A springy landing bow hangs under a quadcopter's arm tube. At the outer end, a saddle under the tube holds the bow; this part is the saddle's upper half. It stays on the tube when the bow is changed, and it sets the bow upright.

Datum: the tube's axis, at the end face of the motor fitting, with x towards the motor.
- Tube: carbon, 13 mm outside.
- Saddle: 16 long, from x = -16 to 0. Its top faces lie 0.4 below the axis.
- Two 2.2 mm tapping screws come up at x = -8, y = ±10.4, and end 6.1 above the axis.
- Motor fitting: 15.4 wide, with flat upright sides from x = 4.3 on, between 6.5 below the axis and 1.7 above it. Under these sides lies the fitting's wider plate, with its top 6.5 below the axis; stay clear of it.
- Propeller blades pass overhead; stay below 12 above the axis.
- Floor drag in a landing turns it about the tube with 1.6 N m.

Yearly need: 240.

It has to be bonded in the right place without a fixture, so the part carries its own gauge. One end butts on the motor fitting, and two cheeks straddle the fitting's flat sides with 0.1 mm each side. That sets the bow upright while the glue cures.

The cheeks and the half shell make an awkward shape to mill. Sintered PA12 gives it in one piece, without a mould.

The bore is 13.1 mm, which leaves 0.05 mm for glue. The bond covers about 314 mm² at 6.5 mm radius, so 1.6 N m shears it with 0.8 MPa.

The cap ends 0.4 mm above the axis. With the saddle that makes a gap of 0.8 mm, so the screws squeeze the tube before the halves meet. Two bosses, which end 6.5 mm above the axis and have 1.75 mm pilot holes, take the screws. The shell's top is 8.1 mm above the axis, clear of the blades.

The part in FreeCAD (millimetres):

```python
"""Outer clip cap. The origin is on the tube's axis in the middle of the saddle's length, at the brief's x = -8."""

import FreeCAD as App
import Part
from FreeCAD import Vector

TAPPING_PILOT = 1.75
BOSS_D = 5.5
GAP = 0.5
STRUT_D = 13
BOND = 0.1
CLIP_D = 16.2
CLIP_L = 16
CLIP_SLIT = 0.8
CLIP_PITCH = 20.8
CAP_BOSS = 6.5
CHEEK_L, CHEEK_T, CHEEK_Z = 9, 1.6, (-6, 3.5)
CLIP_SCREWS = [(0, side * CLIP_PITCH / 2) for side in (1, -1)]
BARREL_W = 15.4


def block(x, y, z):
    """A box between two values on each axis."""
    return Part.makeBox(abs(x[1] - x[0]), abs(y[1] - y[0]), abs(z[1] - z[0]),
                        Vector(min(x), min(y), min(z)))


def bar(length, width):
    """A strip with round ends along Y, as a face."""
    r, h = width / 2, length / 2
    edges = [
        Part.LineSegment(Vector(r, -h, 0), Vector(r, h, 0)).toShape(),
        Part.Arc(Vector(r, h, 0), Vector(0, h + r, 0), Vector(-r, h, 0)).toShape(),
        Part.LineSegment(Vector(-r, h, 0), Vector(-r, -h, 0)).toShape(),
        Part.Arc(Vector(-r, -h, 0), Vector(0, -h - r, 0), Vector(r, -h, 0)).toShape(),
    ]
    return Part.Face(Part.Wire(edges))


width = BARREL_W

end, inner = CLIP_L / 2, width / 2 + BOND
cap = bar(CLIP_PITCH, BOSS_D).extrude(Vector(0, 0, CAP_BOSS))
cap = cap.fuse(Part.makeCylinder(CLIP_D / 2, CLIP_L, Vector(end, 0, 0), Vector(-1, 0, 0)))
cap = cap.common(block((-end - 1, end + 1), (-CLIP_PITCH, CLIP_PITCH), (CLIP_SLIT / 2, CLIP_D)))

blocks = []
for side in (1, -1):
    cheek = (side * inner, side * (inner + CHEEK_T))
    blocks.append(block((0, end), (0, cheek[1]), (CLIP_SLIT / 2, CHEEK_Z[1])))
    blocks.append(block((end, end + CHEEK_L), cheek, (CLIP_SLIT / 2, CHEEK_Z[1])))
    blocks.append(block((end + GAP, end + CHEEK_L), cheek, CHEEK_Z))
cap = cap.multiFuse(blocks).removeSplitter()

cap = cap.cut(Part.makeCylinder((STRUT_D + BOND) / 2, CLIP_L, Vector(end, 0, 0), Vector(-1, 0, 0)))
for x, y in CLIP_SCREWS:
    cap = cap.cut(Part.makeCylinder(TAPPING_PILOT / 2, CAP_BOSS, Vector(x, y, 0)))

result = cap.removeSplitter()
Part.show(result)
```
